Floor of an indoor robot's welded steel frame, 200 a year. x from centreline, y rearward, underside z 0, mm.
- Covers inside: 464 wide, rear 337, nose -343 bowed R1400. Flank knocks: 1 kN.
- Tyres 54 x 165 at ±181, 10, z -27.5, rising 14; hubs reach ±215.
- Arms pass at ±110-150, y -14 to 86; necks ±125-135, y -224 to -190; castor carriers ±116-204, y -296 to -207.
- Hinge brackets, 4 thick: ±108.7, ±151.3, y -165; 630 N up per side.
- Rear castors ±160, 254: M6, 70 x 50.
- Scanner 60 square, y -298, plug behind, reached by hand.
- Wall tabs 20 x 2: ±145, -89.
- M6: 0, -73/269; ±130, 112. M8: ±130, 146. M10 weld nuts: ±176, 130.
- Grommets 35: ±55, -66.
- Cover screws 4.2: ±224, -255/-120/130/245; ±150, 329; ±190, -125; ±62, -278.
- M4: ±42, -320/-276; ±38/±113, 318; ±31, 30/190.

Nearly everything asked for is a hole or opening in one plane, so this is a flat laser-cut plate, 463 x 679 mm, with the M4 holes, the M8 pair and the M6 pair at x ±130 tapped. Four millimetres gives those threads their grip and the brackets a slot to locate in before welding.

The wheel openings decide the steel. Each runs out to x 220 to pass the hub with 5 mm, which leaves a strip 11.5 mm wide and 188 mm long at the edge. A 1 kN knock in its middle gives 1,000 x 188 / 8 = 23.5 N m on a section modulus of 88 mm³, or 266 MPa. S235 would yield; S355 holds.

Wheel and arm openings run into one another, as do those for carrier and neck, so no thin bridges remain between them. The rear castors get holes for clinched nuts, since their screws come from below. A 132 x 130 mm window lets a hand reach the scanner's plug. Cover holes are 5 mm wide, so the skin can be lined up before tightening.

The part in build123d (millimetres):

```python
"""Base plate."""

from build123d import *

SIDES = (-1, 1)  # right, left
WIDTH = 470
HALF = WIDTH / 2
REAR_Y = 340
CORNER_R = 40
BOW_R = 1400  # the front is bowed
SLOT_BACK = -90
WALL = 3  # ABS covers
BOND = 0.2  # cement line and fitting gap between cover pieces
BLOCK = 16
SKIRT_BLOCK_YS, REAR_BLOCK_X = (-255, -120, 130, 245), 150
SKIRT_BLOCKS = [(side * (HALF - WALL - BLOCK / 2), y) for side in SIDES for y in SKIRT_BLOCK_YS] + [(side * REAR_BLOCK_X, REAR_Y - WALL - BLOCK / 2) for side in SIDES]
FLOOR_BLOCKS = [(side * x, y) for side in SIDES for x, y in ((190, -125), (62, -278))]
LIDAR_Y = -298
LIDAR_ROOM = 62
CLEAR = {3: 3.4, 4: 4.5, 6: 6.6}  # ISO 273 clearance holes
WIDE_HOLE = 5  # for 4 mm screws where a piece is lined up before they are tightened
CASTOR_X = 160
CASTOR_YS = (-262, 254)
CASTOR_PITCH = (70, 50)
CASTORS = [(side * CASTOR_X, y) for y in CASTOR_YS for side in SIDES]
CASTOR_HOLES = [(x + i * CASTOR_PITCH[0] / 2, y + j * CASTOR_PITCH[1] / 2) for x, y in CASTORS for i in SIDES for j in SIDES]
REAR_CASTOR_HOLES = [(x, y) for x, y in CASTOR_HOLES if y > 0]  # in the base plate; the front castors ride on the swing arms
BASE_T = 4
BASE_FRONT = -345.5
BASE_INSET = 3.5
WHEEL_ROOM, ARM_ROOM = (150, 220, -80, 108), (104, 160, -24, 98)  # openings in the base plate: x from, to, y from, to; the hub's cap passes with 5 mm
CARRIER_ROOM, NECK_ROOM = (111, 209, -304, -198), (120, 140, -210, -180)  # for the front castor's carrier and the arm's neck
LIDAR_PLUG_ROOM, SERVICE_WINDOW = (24, 30), (-66, 66, -240, -110)  # the window gives a hand the way to the lidar's plug
SHEET_T = 2
WINDOW_R = 12
BULKHEAD_REAR = SLOT_BACK + SHEET_T
TENON = 20
TENON_X = 145
BULKHEAD_SLOT = 3
CLINCH_HOLE = {4: 5.4, 6: 8.7}
MOTOR_GROMMET = (35, 28, 42, 2.2)
LEAD_X = 55
BASE_GROMMET_Y = -66
DUCT_X, DUCT_CLIP_YS = 45, (30, 190)  # the rear looms lie under the battery, between the rails and away from the tyres
P_CLIP_SCREW = 8
DUCT_CLIP_D = 12
DUCT_SCREWS = [(side * (DUCT_X - DUCT_CLIP_D / 2 - P_CLIP_SCREW), y) for side in SIDES for y in DUCT_CLIP_YS]
ARM_X = 130
PIVOT_Y = -165
DROOP_Y = 112
BUMP_Y = 146
CARRIER_R = 9
DROOP_BUFFERS, BUMP_BUFFERS = ([(side * ARM_X, y) for side in SIDES] for y in (DROOP_Y, BUMP_Y))
END_PLAY = 0.3
BUSH_FLANGE = 3
BOSS_L = 32
CHEEK_T = 4
CHEEK_GAP = BOSS_L + 2 * BUSH_FLANGE + 2 * END_PLAY
CHEEK_XS = [side * (ARM_X + way * (CHEEK_GAP + CHEEK_T) / 2) for side in SIDES for way in SIDES]
LIFT_X = 176
LIFT_Y = 130
WELD_NUT_HOLE = 12.5
LIFTS = [(side * LIFT_X, LIFT_Y) for side in SIDES]
BATTERY_Y = 98
TIE_YS = (BATTERY_Y - 171, BATTERY_Y + 171)
LIDAR_BRACKET_SCREWS = [(i * 42, j * 22) for i in SIDES for j in SIDES]
PANEL_Y = 333
PANEL_SCREWS = [(side * x, PANEL_Y - 15) for side in SIDES for x in (38, 113)]
BASE_M4 = [(x, LIDAR_Y + y) for x, y in LIDAR_BRACKET_SCREWS] + PANEL_SCREWS + DUCT_SCREWS


def plan(front, inset=0.0, rear=REAR_Y):
    """The body's outline: straight sides and rear, a bowed front with its crown at front, round corners."""
    with BuildSketch() as outline:
        with Locations((0, rear - inset)):
            Rectangle(WIDTH - 2 * inset, rear - front + CORNER_R, align=(Align.CENTER, Align.MAX))
        with Locations((0, front + BOW_R)):
            Circle(BOW_R - inset, mode=Mode.INTERSECT)
        fillet(outline.vertices(), CORNER_R - inset)
    return outline.sketch


def lidar_notch():
    with BuildSketch() as notch:
        with Locations((0, LIDAR_Y)):
            RectangleRounded(LIDAR_ROOM, LIDAR_ROOM, 5)
    return notch.sketch


def carrier_rooms():
    """The front castors' carriers rise and fall through these."""
    x0, x1, front, rear = CARRIER_ROOM
    with BuildSketch() as rooms:
        for side in SIDES:
            add(between(side * x0, side * x1, front, rear, CARRIER_R))
    return rooms.sketch


def between(x0, x1, y0, y1, radius=0.0):
    with BuildSketch() as patch:
        with Locations(((x0 + x1) / 2, (y0 + y1) / 2)):
            RectangleRounded(abs(x1 - x0), abs(y1 - y0), radius) if radius else Rectangle(abs(x1 - x0), abs(y1 - y0))
    return patch.sketch


with BuildPart() as plate:
    with BuildSketch():
        add(plan(BASE_FRONT, BASE_INSET, rear=REAR_Y + BASE_INSET - WALL))  # the skirt bears on its rear edge
        for side in SIDES:
            for x0, x1, front, rear in (WHEEL_ROOM, ARM_ROOM, NECK_ROOM):
                add(between(side * x0, side * x1, front, rear, 4), mode=Mode.SUBTRACT)
        add(carrier_rooms(), mode=Mode.SUBTRACT)
        add(between(*SERVICE_WINDOW, WINDOW_R), mode=Mode.SUBTRACT)
        add(lidar_notch(), mode=Mode.SUBTRACT)
        with Locations((0, LIDAR_Y + LIDAR_ROOM / 2)):
            RectangleRounded(*LIDAR_PLUG_ROOM, 4, mode=Mode.SUBTRACT)
        with Locations(*[(x, PIVOT_Y) for x in CHEEK_XS]):
            Rectangle(CHEEK_T + BOND, TENON + BOND, mode=Mode.SUBTRACT)
        with Locations(*[(side * TENON_X, BULKHEAD_REAR + BOND / 2) for side in SIDES]):
            Rectangle(TENON + BOND, BULKHEAD_SLOT, align=(Align.CENTER, Align.MAX), mode=Mode.SUBTRACT)
    extrude(amount=BASE_T)
    for d, places in (
        (CLINCH_HOLE[6], REAR_CASTOR_HOLES),
        (WELD_NUT_HOLE, LIFTS),
        (WIDE_HOLE, SKIRT_BLOCKS + FLOOR_BLOCKS),
        (CLEAR[6], [(0, y) for y in TIE_YS]),
        (MOTOR_GROMMET[0], [(side * LEAD_X, BASE_GROMMET_Y) for side in SIDES]),
        (6, DROOP_BUFFERS),
        (8, BUMP_BUFFERS),
        (4, BASE_M4),
    ):
        with Locations(*places):
            Hole(d / 2)

result = plate.part
```
